Inside each of two openings in a robot's hollow arm, a cable conduit of 28 mm must be held and aimed 30° outward, so that it leaves in a gentle curve. The arm offers a flat boss, 34 mm wide and 37 mm long, with two M5 threads 15 mm apart along its middle. Taking the thread nearer the clip as datum, the conduit's clip needs a seat 70 mm away and 35 mm above the boss, rising at 30° away from the threads. The clip is fixed by one M6 screw from outside, and nobody can hold a nut behind it. The conduit's middle lies 17 mm above the seat and 24 mm beside the screw. A fitter may pull it outward with 100 N. With two in each robot, 600 are needed a year.

One strip with one bend gives both faces, so it is cut by laser from 3.04 mm S235 and folded once by 30°. The weakest place is the first screw hole, where 24.5 mm of width remains. The conduit pulls 62 mm from there: 100 × 62/37.7 = 164 MPa, and about 173 with the twist from the clip's offset, under the steel's 235. Sheet of half the thickness would see four times as much and yield.

The strip is 30 mm wide and fits the boss. The bend has an inner radius equal to the sheet's thickness. An M6 clinch nut is pressed into an 8.7 mm hole on the slope, so the clip's screw needs no second hand. The hole is drilled after bending. The strip runs 12 mm past its centre, which keeps metal round the nut's 11 mm body. The finish is black paint.

The model, in FreeCAD:

```python
"""Conduit bracket. Its foot lies on the boss at z = 0, with the thread nearer the clip at x = 64; its slope rises toward -x."""

import math

import FreeCAD as App
import Part
from FreeCAD import Vector

SHEET = 3.04
METRIC = {5: (0.8, 4.2, 5.5, 8.5, 4)}

BRACKET = (30, 48, 87)  # wide; x of its bend and of its foot's end
BRACKET_SLOPE = (30, 64, 12)  # aims the conduit out of the arm's opening: degrees; from the bend to the clip's screw, and on to its end
BRACKET_BOLTS = (64, 79)
CLINCH_NUT = (11, 4, 8.7, 0.9)  # M6: body across and high, shank across and high

(wide, knee, end), (angle, screw, free) = BRACKET, BRACKET_SLOPE
CLIP_SEAT = (App.Placement(Vector(knee, 0, 0), App.Rotation(Vector(0, 1, 0), angle))
             * App.Placement(Vector(-screw, 0, SHEET), App.Rotation()))


def bend(radius):
    """The bend's arc at this radius: its ends on the slope and on the foot, and its middle."""
    x, z = knee + 2 * SHEET * math.tan(math.radians(angle / 2)), 2 * SHEET
    return [Vector(x - radius * math.sin(a), 0, z - radius * math.cos(a))
            for a in (math.radians(angle), math.radians(angle / 2), 0)]


tip = [CLIP_SEAT.multVec(Vector(-free, 0, z)) for z in (0, -SHEET)]
outer, inner = bend(2 * SHEET), bend(SHEET)
foot = [Vector(end, 0, 0), Vector(end, 0, SHEET)]
side = Part.Wire([
    Part.LineSegment(tip[0], tip[1]).toShape(),
    Part.LineSegment(tip[1], outer[0]).toShape(),
    Part.Arc(*outer).toShape(),
    Part.LineSegment(outer[2], foot[0]).toShape(),
    Part.LineSegment(foot[0], foot[1]).toShape(),
    Part.LineSegment(foot[1], inner[2]).toShape(),
    Part.Arc(inner[2], inner[1], inner[0]).toShape(),
    Part.LineSegment(inner[0], tip[0]).toShape(),
])
bracket = Part.Face(side).extrude(Vector(0, wide, 0))
bracket.translate(Vector(0, -wide / 2, 0))

CLINCH_HOLE = Part.makeCylinder(CLINCH_NUT[2] / 2, SHEET + 2,
                                CLIP_SEAT.multVec(Vector(0, 0, -SHEET - 1)),
                                CLIP_SEAT.Rotation.multVec(Vector(0, 0, 1)))
BRACKET_HOLES = [Part.makeCylinder(METRIC[5][2] / 2, SHEET + 2, Vector(x, 0, -1)) for x in BRACKET_BOLTS]
for hole in [CLINCH_HOLE] + BRACKET_HOLES:
    bracket = bracket.cut(hole)

result = bracket
Part.show(result)
```
